- Closes one end of a pivot in a robot arm, holds the pivot shaft and preloads a bearing. Six pivots need one each: 600 a year.
- Datum: the machined seat on the fork's outside, 104 mm across. Behind it is a 65 mm bore, 13.5 mm long, with six M6 threads on an 82 mm circle.
- The 50 mm shaft ends level with the seat and has an M10 thread in its end; a countersunk screw must draw the shaft tight.
- Inward from the seat: a seal with a 65 mm lip between 15.5 and 23.5 mm, and the bearing's shim, to be pressed at 22.5 mm.
- Side load up to 15 kN between shaft and fork. Dust outside.

One turned piece can do all four jobs, since everything is round and on one axis. C45 bar gives enough strength without hardening, but not a seal surface: with dust outside, the steel under a seal's lip should have about 55 HRC, and the plain bar has under 20. So the spigot's outside must be induction-hardened to 55 HRC where the lip runs, and then plunge-ground to size.

A spigot of 64.9 mm fits the fork's bore and reaches 22.5 mm inward. Its outside is the seal's running surface, its end presses on the shim, and its 50 mm bore holds the shaft. At 15 kN the fork's bore sees 15,000 / (65 x 13.5) = 17 MPa.

Outside the seat is a flange, 100 mm across and 10 mm thick. Its floor is solid and lies level with the seat, so the shaft's end pulls up against it. The M10 screw sits in a countersink, and the six M6 heads in counterbores, so little stands out to catch dust. The flange's rim is chamfered 1.5 mm, and the spigot's end 1 mm so that it enters the seal without cutting the lip.

The part in CadQuery (millimetres):

```python
"""End cap. z points outward from the fork's seat; the floor, at z = 0, bears on the shaft's end. The cheek is the fork's side."""

import cadquery as cq

CLEAR = {3: 3.4, 4: 4.5, 5: 5.5, 6: 6.6, 8: 9, 10: 11, 12: 13.5, 16: 17.5}
SINK = {6: (11, 6.5), 8: (15, 9), 10: (18, 11), 12: (20, 13), 16: (26, 17)}  # DIN 974 counterbores
LEAD_IN = 1
SHAFT_D = 50
SEAL_W = 8
CAP_D, CAP_T, CAP_PCD, CAP_SCREWS, SPIGOT_D = 100, 10, 82, 6, 65
CHEEK_T = 15
CHEEK_GAP = 2
CAP_SEAT = 1.5
SEAT_T = CHEEK_T - CAP_SEAT
SPIGOT_PLAY = 0.1
SHIM_T = 1
SHAFT_SCREW = (10, 25)
SHAFT_SCREW_HEAD = 22.4
SPIGOT_L = SEAT_T + CHEEK_GAP + SEAL_W - SHIM_T


def cap():
    """The spigot centres in the cheek, holds the shaft, runs in the seal and preloads the bearing's cone through a shim."""
    spigot = (
        cq.Workplane("XY")
        .circle((SPIGOT_D - SPIGOT_PLAY) / 2)
        .circle(SHAFT_D / 2)
        .extrude(-SPIGOT_L)
        .faces("<Z")
        .edges()
        .chamfer(LEAD_IN)
    )
    return (
        cq.Workplane("XY")
        .circle(CAP_D / 2)
        .extrude(CAP_T)
        .faces(">Z")
        .edges()
        .chamfer(1.5)
        .union(spigot)
        .faces(">Z")
        .workplane(origin=(0, 0, CAP_T))
        .polarArray(CAP_PCD / 2, 30, 360, CAP_SCREWS)
        .cboreHole(CLEAR[6], *SINK[6])
    )


d = CLEAR[SHAFT_SCREW[0]]
result = (
    cap()
    .faces(">Z")
    .workplane(origin=(0, 0, CAP_T))
    .cskHole(d, SHAFT_SCREW_HEAD, 90)
)
```
